Empty cartons, 260 mm wide and 330 mm long, roll onto a filling platform and may arrive up to 15 mm off line. A pair of guides must bring each within 1 mm of the centre line. The filled place runs from y = −165 to +165 mm, and cartons enter from the +y end, where the platform stops at 215 mm. Each guide is held by two arms 10 mm wide at y = ±97.5 mm, whose mounting faces stand 136 mm from the centre line and reach from 3 to 23 mm above the rollers. An empty carton weighs 250 g and moves at 0.2 m/s. The hall is damp. Eighty guides are needed a year, and one pattern should serve both sides.

Two faces 262 mm apart leave a 260 mm carton 1 mm a side. From the mounting faces, 272 mm apart, that leaves 5 mm for each guide. So it is 5 mm 304 strip, 20 mm high, laser-cut with one slight bend.

The thickness suits the screws. Their heads must lie flush in the face the carton rubs on, and an M5 countersink goes 2.9 mm deep; 3 mm sheet would leave almost nothing under it.

The straight part runs from y = −165 to 120 mm. From there the guide flares back 15 mm over 95 mm, about 9 degrees. With the 1 mm of play it catches a carton 16 mm off line and turns it gently. The guide stays 3 mm above the rollers.

It is symmetrical about its middle height, so the same piece turned over fits the other side.

The model, in FreeCAD:

```python
"""Carton guide. One of a pair whose flared ends take a carton 16 off the line, and bring it within 1 of the centre line.

x = 0 is the face that the carton rubs on, 131 from the centre line; z = 0 is the guide's middle height, 13 above the rollers.
"""

import math

import FreeCAD as App
import Part
from FreeCAD import Vector

CARTON_L = 330
ROLLER_PITCH = 65
PLATFORM_HALF = 215
LIFT_ARM_Y = 1.5 * ROLLER_PITCH
CARTON_GUIDE_Z = (22, 42)  # from the rollers' axes, which lie 19 below their tops
CARTON_GUIDE_T = 5
CARTON_GUIDE_FLARE = (15, 95)
CLEAR = {4: 4.5, 5: 5.5, 6: 6.6, 8: 9, 10: 11, 12: 13.5, 14: 15.5, 16: 17.5}
SUNK_HEAD = {5: 11.2, 8: 17.92}  # ISO 10642
SIDES = (-1, 1)


def folded(t, start, bend, end):
    """The section of a bent sheet along its middle line; the inside radius is one thickness."""
    radius = t + t / 2
    a = (bend - start).normalize()
    b = (end - bend).normalize()
    inward = (b - a).normalize()
    half = a.getAngle(b) / 2
    centre = bend + inward * (radius / math.cos(half))
    setback = radius * math.tan(half)
    out_a = (bend - a * setback - centre).normalize()
    out_b = (bend + b * setback - centre).normalize()

    def side(offset):
        r = radius + offset
        return (
            start + out_a * offset,
            centre + out_a * r,
            centre - inward * r,
            centre + out_b * r,
            end + out_b * offset,
        )

    o = side(t / 2)
    i = side(-t / 2)
    edges = [
        Part.LineSegment(o[0], o[1]),
        Part.Arc(o[1], o[2], o[3]),
        Part.LineSegment(o[3], o[4]),
        Part.LineSegment(o[4], i[4]),
        Part.LineSegment(i[4], i[3]),
        Part.Arc(i[3], i[2], i[1]),
        Part.LineSegment(i[1], i[0]),
        Part.LineSegment(i[0], o[0]),
    ]
    return Part.Face(Part.Wire([e.toShape() for e in edges]))


back, run = CARTON_GUIDE_FLARE
mid, height = -CARTON_GUIDE_T / 2, CARTON_GUIDE_Z[1] - CARTON_GUIDE_Z[0]
guide = folded(
    CARTON_GUIDE_T,
    Vector(mid, -CARTON_L / 2, -height / 2),
    Vector(mid, PLATFORM_HALF - run, -height / 2),
    Vector(mid - back, PLATFORM_HALF, -height / 2),
).extrude(Vector(0, 0, height))

hole_r, head_r = CLEAR[5] / 2, SUNK_HEAD[5] / 2
for s in SIDES:
    place = Vector(0, s * LIFT_ARM_Y, 0)
    way = Vector(-1, 0, 0)
    guide = guide.cut(Part.makeCylinder(hole_r, 2 * CARTON_GUIDE_T, place, way))
    # 90 degree countersink: as deep as the radius shrinks
    guide = guide.cut(Part.makeCone(head_r, hole_r, head_r - hole_r, place, way))

result = guide
Part.show(result)
```
